This is the upper half of a mopping robot's swivelling wheel carrier, 100,000 a year, on wet floors with detergent; the datum is where the 3 mm axle (along x, 12 mm above the floor) crosses the vertical 3 mm drive shaft. It houses two mitre gears 12.6 mm across with backs 8.5 mm from the datum, stays between wheel hubs at x = ±23.8 mm, and meets a lower cap at axle height, which has 2.9 mm holes at y = ±18.5 mm and 3.9 × 1.4 mm pockets at (±18, ±6.6). Above, it bears on a bush face at 10.5 mm and turns in its 8.15 mm bore up to 15.9 mm, is held by a 0.7 mm DIN 6799-6 clip over a shim whose top is at 16.5 mm, and ends below a gear at 19.9 mm; a jolt puts 21 N on one wheel, 33.5 mm out.

One moulding joins the swivel to the axle's seats, so their alignment comes from the tool. Glass-filled PBT keeps it stiff and takes up little water.

A round hub, 27.5 mm across with walls of about 2 mm, covers the gears. Its roof and one of its two inner ribs stand about 0.2 mm behind the gears' backs and take their thrust. Arms 11.5 mm wide reach x = ±23.5 mm and are cored between hub and end seat. At the hub, 21 N × 20 mm = 420 N mm on a section modulus of about 19 mm³ gives 22 MPa, even without the cap's help.

The 7.9 mm neck is hollow for the drive shaft and has 0.25 mm of play in the bush. Its clip groove leaves 0.4 mm of end float and 1.4 mm of wall. The clip carries the weight of carrier and wheels when the robot is lifted. In a jolt it also stops the carrier from tipping about the rim of the bush's face, which is 14 mm across: its float closes at 1.8°, before the neck jams in the bush at 2.6°. Then 21 N × 26.5 mm over the 13 mm to the clip's far edge puts 43 N on it. At the groove that makes at most 43 N × 6 mm = 260 N mm on 19 mm³, or 14 MPa, and 2 MPa of pull, less than in the arms.

Four pegs locate the cap and two bosses take its screws. The piece parts at axle height, and two slides form the neck.

The model, in build123d:

```python
"""Carrier. Here z = 0 is the floor, 12 mm below the datum at the axle."""

import math
from build123d import *

THIN = 1.6  # small mouldings
RIB = 1.3
DRAFT = 1
BOSS_D = 5.5
PILOT_D = 2.1
PILOT_DEPTH = 7.4
LUG = 2  # plates at the parting face, and the pegs' length
ORIGIN = [(0, 0)]
WELL_Z = 26
WHEEL_D = 24
WHEEL_X = 24
AXLE_Z = WHEEL_D / 2
SHAFT_RUN = 3.22
HUB_D = 27.5
HUB_TOP = 22.5
HUB_WALL = 1.8
ARM_W, ARM_H, ARM_X, CUFF_L, CUFF_H = 11.5, 4, WHEEL_X - 0.5, 1.4, 0.4
CARRIER_SCREWS, EAR_D, EAR_STEP = [(0, -18.5), (0, 18.5)], 8.2, 1.2
PEGS = [(sx * 18, sy * 6.6) for sx in (-1, 1) for sy in (-1, 1)]
NECK_D, NECK_TOP, GROOVE_D = 7.9, 31.7, 5.95
MITRE_BACK = 8.5
THRUST_X = MITRE_BACK + 0.2
SHIM_T, END_FLOAT, CLIP_T = 0.5, 0.4, 0.7
BOX_FLOOR = WELL_Z + 2
CLIP_Z = BOX_FLOOR + SHIM_T + END_FLOAT


def rounds(spots, z0, z1, d, draft=DRAFT, mode=Mode.ADD):
    """Round bosses or holes, d across at z0, that narrow toward z1 (or widen, with a negative draft)."""
    far = d - 2 * abs(z1 - z0) * math.tan(math.radians(draft))
    low, high = (d, far) if z1 > z0 else (far, d)
    with Locations(*[(x, y, (z0 + z1) / 2) for x, y in spots]):
        if draft:
            Cone(low / 2, high / 2, abs(z1 - z0), mode=mode)
        else:
            Cylinder(d / 2, abs(z1 - z0), mode=mode)


def raised(sketch, z0, z1, draft=DRAFT, mode=Mode.ADD):
    """Extrudes each face of a sketch from z0 to z1, narrowing on the way."""
    faces = [Pos(0, 0, z0) * f for f in sketch.faces()]
    faces = [f if (f.normal_at().Z > 0) == (z1 > z0) else -f for f in faces]
    extrude(faces, abs(z1 - z0), taper=draft, mode=mode)


def rectangles(places, length, width, r=0):
    """Rectangles at (x, y) or (x, y, turn)."""
    with BuildSketch(mode=Mode.PRIVATE) as sketch:
        with Locations(*[Location((p[0], p[1], 0), (0, 0, p[2] if len(p) > 2 else 0)) for p in places]):
            RectangleRounded(length, width, r) if r else Rectangle(length, width)
    return sketch.sketch


def oblong(size, grow=0.0, at=(0, 0), turn=0):
    with BuildSketch(mode=Mode.PRIVATE) as sketch:
        with Locations(at):
            SlotOverall(size[0] + 2 * grow, size[1] + 2 * grow, rotation=turn)
    return sketch.sketch


def rod(x0, x1, d, z, y=0.0, mode=Mode.SUBTRACT):
    """A round seat along x."""
    with Locations(((x0 + x1) / 2, y, z)):
        Cylinder(d / 2, abs(x1 - x0), rotation=(0, 90, 0), mode=mode)


def lead_in(spots, z, d, way, depth=0.3):
    """Chamfers the mouths of holes that run from z along way."""
    rounds(spots, z, z + way * depth, d + 2 * depth, 45, Mode.SUBTRACT)


def pilots(spots, z, way=-1, depth=PILOT_DEPTH):
    rounds(spots, z, z + way * depth, PILOT_D + 0.05, 0.6, Mode.SUBTRACT)
    lead_in(spots, z, PILOT_D, way)


def rim_at(shape, z):
    """The outer edges of the level face at that height."""
    level = [f for f in shape.faces().filter_by(Plane.XY) if abs(f.center().Z - z) < 1e-4]
    return max(level, key=lambda f: f.bounding_box().size.X).outer_wire().edges()


def turned_profile(points):
    """Revolves a profile of (radius, z) about z."""
    with BuildSketch(Plane.XZ, mode=Mode.PRIVATE) as profile:
        Polygon(*points, align=None)
    revolve(profile.sketch, Axis.Z)


def tie(spot, length, width):
    """A bar from a screw's place toward the hub."""
    x, y = spot
    return rectangles([(x + length / 2, y, 0) if y == 0 else (x, y - math.copysign(length / 2, y), 90)], length, width)


def carrier_half(way, hub_z, edge):
    """What the carrier (way 1) and its cap (way -1) share: a round hub, two ribbed arms and the axle's seats."""
    level = lambda h: AXLE_Z + way * h
    with BuildPart() as arms:
        raised(rectangles(ORIGIN, 2 * ARM_X, ARM_W), AXLE_Z, level(ARM_H))
        fillet(arms.edges().filter_by(Axis.X).group_by(Axis.Z)[-(way > 0)], 2)
    with BuildPart() as ridge:
        raised(rectangles(ORIGIN, 2 * ARM_X - 0.6, 4.4), level(ARM_H), level(ARM_H + 1.2), 5)
        fillet(ridge.edges().filter_by(Axis.X).group_by(Axis.Z)[-(way > 0)], 0.9)
    with BuildPart() as cuffs:
        raised(rectangles([(s * (ARM_X - CUFF_L / 2), 0) for s in (-1, 1)], CUFF_L, ARM_W + 2 * CUFF_H), AXLE_Z, level(ARM_H + CUFF_H))
        fillet(cuffs.edges().filter_by(Axis.X).group_by(Axis.Z)[-(way > 0)], 2 + CUFF_H)
    with BuildPart() as half:
        rounds(ORIGIN, AXLE_Z, hub_z, HUB_D)
        fillet(rim_at(half.part, hub_z), edge)
        add([arms.part, ridge.part, cuffs.part])
        raised(rectangles([(x, 0) for x in sorted({x for x, _ in PEGS})], 7, 17, 0.8), AXLE_Z, level(LUG), 0)
        rounds(ORIGIN, AXLE_Z, hub_z - way * HUB_WALL, HUB_D - 2 * HUB_WALL - 0.4, mode=Mode.SUBTRACT)
        raised(rectangles([(s * (THRUST_X + 0.8), 0) for s in (-1, 1)], THIN + 0.1, 15.4), hub_z - way * HUB_WALL, AXLE_Z, 0.6)
        raised(rectangles([(s * (HUB_D / 2 + ARM_X - 2.4) / 2, 0) for s in (-1, 1)], ARM_X - 2.4 - HUB_D / 2, ARM_W - 4.2, 0.8), AXLE_Z, level(ARM_H - 1.5), mode=Mode.SUBTRACT)
        rod(-ARM_X - 1, ARM_X + 1, SHAFT_RUN, AXLE_Z)
    return half.part


def ear_outline(x, y, grow=0.0):
    return oblong((14, EAR_D), grow, (x, y - math.copysign((14 - EAR_D) / 2, y)), 90)


with BuildPart() as carrier:
    add(carrier_half(1, HUB_TOP, 1))
    for x, y in CARRIER_SCREWS:
        with BuildPart():
            raised(ear_outline(x, y, EAR_STEP), AXLE_Z, AXLE_Z + LUG, 0)
            rounds(ORIGIN, AXLE_Z, HUB_TOP, HUB_D - 2, mode=Mode.SUBTRACT)
        raised(tie((x, y), 5.6, RIB + 0.2), AXLE_Z + LUG, AXLE_Z + 6)
    rounds(CARRIER_SCREWS, AXLE_Z + LUG, AXLE_Z + 7.5, BOSS_D + 0.2)
    pilots(CARRIER_SCREWS, AXLE_Z, 1, 7.5)
    raised(rectangles(PEGS, 3.6, 1.2), AXLE_Z, AXLE_Z - LUG, 3)
    turned_profile([(0, HUB_TOP), (NECK_D / 2, HUB_TOP), (NECK_D / 2, CLIP_Z - 0.05), (GROOVE_D / 2, CLIP_Z - 0.05), (GROOVE_D / 2, CLIP_Z + CLIP_T),
                    (NECK_D / 2, CLIP_Z + CLIP_T), (NECK_D / 2, NECK_TOP - 0.3), (NECK_D / 2 - 0.3, NECK_TOP), (0, NECK_TOP)])  # groove for DIN 6799 6
    for end, way in ((HUB_TOP - HUB_WALL, 1), (NECK_TOP, -1)):  # the shaft's bearing, cored from both ends
        rounds(ORIGIN, WELL_Z, end, SHAFT_RUN - 0.04, -0.6, Mode.SUBTRACT)
        lead_in(ORIGIN, end, SHAFT_RUN, way)

result = carrier.part
```
